This plate carries the rear ends of a breaker drive's four shafts and ties the drive to the gas tank. Positions are x/z in mm from the cam shaft, seen from the front.

- Shaft bushes, 24 across: 0/0, 50/158, 45/62, −69.5/8.5. Gears mesh between the first and last.
- M8 pillars to the front plate, 80 ahead: 94/−84, −84/−84, −84/172, 134/134, −86/50.
- M8 tank posts, 80 long: 240/0, 190/172, −55/−84, −55/172.
- M8 damper blocks: 88.7/167.8, 101.6/140.7, 73/94.2, 94.2/73.
- Pressed pins: 10 mm at 93.4/50.8 and 92.9/−13.1, 5 mm at 67.2/−4.2.
- Button stems, 6 mm: 0/60, 0/97.

Behind the plate, 47 mm from it, a spring pulls cam shaft and post 240/0 together with 2,110 N.

Room: cabinet wall at x −114, another mechanism at z −105, roof at z 228. 600 a year, indoors, 10,000 operations.

At 600 a year a flat plate needs no tool: it is laser cut from 5 mm S355 and zinc plated. Only the holes for bushes, 10 mm pins and button stems are cut undersize and finished on the mill. Those for the bushes are bored, as a reamer would follow the laser's hole; that also holds the gears' 70 mm centre distance. The others are reamed.

The spring pulls behind the plate, so the cam shaft's rear bush takes more than the spring's force: 2,110 × 130/80 = 3.4 kN. On a seat of 24 × 5 mm that is 29 MPa.

The main area is 303 × 288 mm and encloses every point but one. The post at x 240 lies 35 mm beyond its edge, so an ear reaches out to it, tapering to 28 mm across at the tip. It props the post against the spring with up to 2,110 × 33/80 = 870 N. Beside the ear's 9 mm hole, 95 mm² remain, which makes 9 MPa. Widening the whole plate would add steel where nothing is fixed.

The other M8 holes are 9 mm too, which leaves play to line the drive up with the tank.

The model, in OpenSCAD:

```openscad
// Breaker rear plate, seen from the front: y here is the brief's z, and the rear face lies on z = 0.
// Points are given from the middle of the cabinet's foot; the finished plate has its origin on the cam shaft.

$fn = 96;

function polar(centre, radius, angle) = centre + radius * [cos(angle), sin(angle)];
function heading(a, b) = atan2(b[1] - a[1], b[0] - a[0]);
function turned_about(centre, angle, points) =
    [for (p = points) polar(polar(centre, p[0], angle), p[1], angle + 90)];

CLEAR_8 = 9;
TIGHT = 0.03;
MAIN = [-161, 1376];
MAIN_SWING = 105;
CAM = [-211, 1218];
CLOSE_BUTTON = [-211, 1278];
OPEN_BUTTON = [-211, 1315];
MODULE = 2;
WHEEL_TEETH = 50;
PINION_TEETH = 20;
CHARGE_ANGLE = 173;
CHARGE = polar(CAM, MODULE * (WHEEL_TEETH + PINION_TEETH) / 2, CHARGE_ANGLE);
PLATE_T = 5;
BUSH_D = 24;
CRANK_R = 25;
CROSS_PIN = 5;
CRANK_PIN = 10;
CRANK_WALL = 6;
ROCKER = CAM + [45, 62];
BUFFER_ARM = 45;
BUFFER_ARM_ANGLE = 12;
MAIN_CRANK_ANGLE = heading(MAIN, ROCKER) + MAIN_SWING / 2;
MAIN_PIN = polar(MAIN, CRANK_R, MAIN_CRANK_ANGLE);
BUFFER = polar(polar(ROCKER, BUFFER_ARM, BUFFER_ARM_ANGLE), 21, BUFFER_ARM_ANGLE - 90);
DAMPER_ANGLE = MAIN_CRANK_ANGLE + 66;  // square to the crank where it first strikes
DAMPER = polar(MAIN_PIN, CRANK_PIN / 2 + CRANK_WALL, DAMPER_ANGLE);
DAMPER_BUTTON = 10;
DAMPER_BOLTS = [[18, -15], [18, 15]];
BRAKE_ANGLE = 45;
BRAKE_LEAN = 138;
BRAKE_ARM = 75;
BRAKE_W = 16;
BRAKE_STROKE = 9.5;
BRAKE_SET_BACK = 30;
BRAKE_NOSE = polar(CAM, 52.5, BRAKE_ANGLE);
BRAKE_FLANK = (BRAKE_W - DAMPER_BUTTON * cos(BRAKE_LEAN - BRAKE_ANGLE)) / 2 / sin(BRAKE_LEAN - BRAKE_ANGLE);
BRAKE_PIVOT = polar(BRAKE_NOSE, -BRAKE_ARM, BRAKE_LEAN);
BRAKE = polar(BRAKE_NOSE, BRAKE_FLANK + BRAKE_STROKE, BRAKE_ANGLE);
BRAKE_STOP = polar(polar(BRAKE_PIVOT, 25, BRAKE_LEAN), (BRAKE_W + CROSS_PIN) / 2 + TIGHT, BRAKE_LEAN + 90);
PIVOT_SEAT = 10;
BREAKER_PILLARS = [for (p = [[94, -84], [-84, -84], [-84, 172], [134, 134], [-86, 50]]) CAM + p];
BREAKER_POSTS = [for (p = [[240, 0], [190, 172], [-55, -84], [-55, 172]]) CAM + p];
CLOSING_ANCHOR = BREAKER_POSTS[0];
EAR_LENGTH = 60;
EAR_RS = [36, 14];
CORNER_R = 8;

xs = [-309, -6];
zs = [1118, 1406];
origin = CAM;
holes = [
    [[CAM, MAIN, ROCKER, CHARGE], BUSH_D],
    [concat(BREAKER_PILLARS, BREAKER_POSTS, turned_about(DAMPER, DAMPER_ANGLE, DAMPER_BOLTS)), CLEAR_8],
    [turned_about(polar(BRAKE, BRAKE_SET_BACK, BRAKE_ANGLE), BRAKE_ANGLE, DAMPER_BOLTS), CLEAR_8],
    [[CLOSE_BUTTON, OPEN_BUTTON], 6],
    [[BRAKE_STOP], CROSS_PIN],
    [[BUFFER, BRAKE_PIVOT], PIVOT_SEAT]
];
ears = [CLOSING_ANCHOR];

module drill(spots, d) {
    for (p = spots)
        translate(p) circle(d = d);
}

// A rectangle from edge to edge, with rounded corners.
module patch(us, vs, radius) {
    offset(r = radius)
        translate([us[0] + radius, vs[0] + radius])
            square([us[1] - us[0] - 2 * radius, vs[1] - vs[0] - 2 * radius]);
}

// An arm with a radius for each end.
module tapered_arm(a, big, b, small) {
    hull() {
        translate(a) circle(r = big);
        translate(b) circle(r = small);
    }
}

// Rounds the hollow corners of an outline.
module soften(hollow) {
    offset(r = -hollow) offset(delta = hollow) children();
}

module blank() {
    soften(CORNER_R) {
        patch(xs, zs, CORNER_R);
        for (tip = ears)
            tapered_arm(tip - [EAR_LENGTH, 0], EAR_RS[0], tip, EAR_RS[1]);
    }
}

linear_extrude(height = PLATE_T)
    translate(-origin)
        difference() {
            blank();
            for (h = holes)
                drill(h[0], h[1]);
        }
```
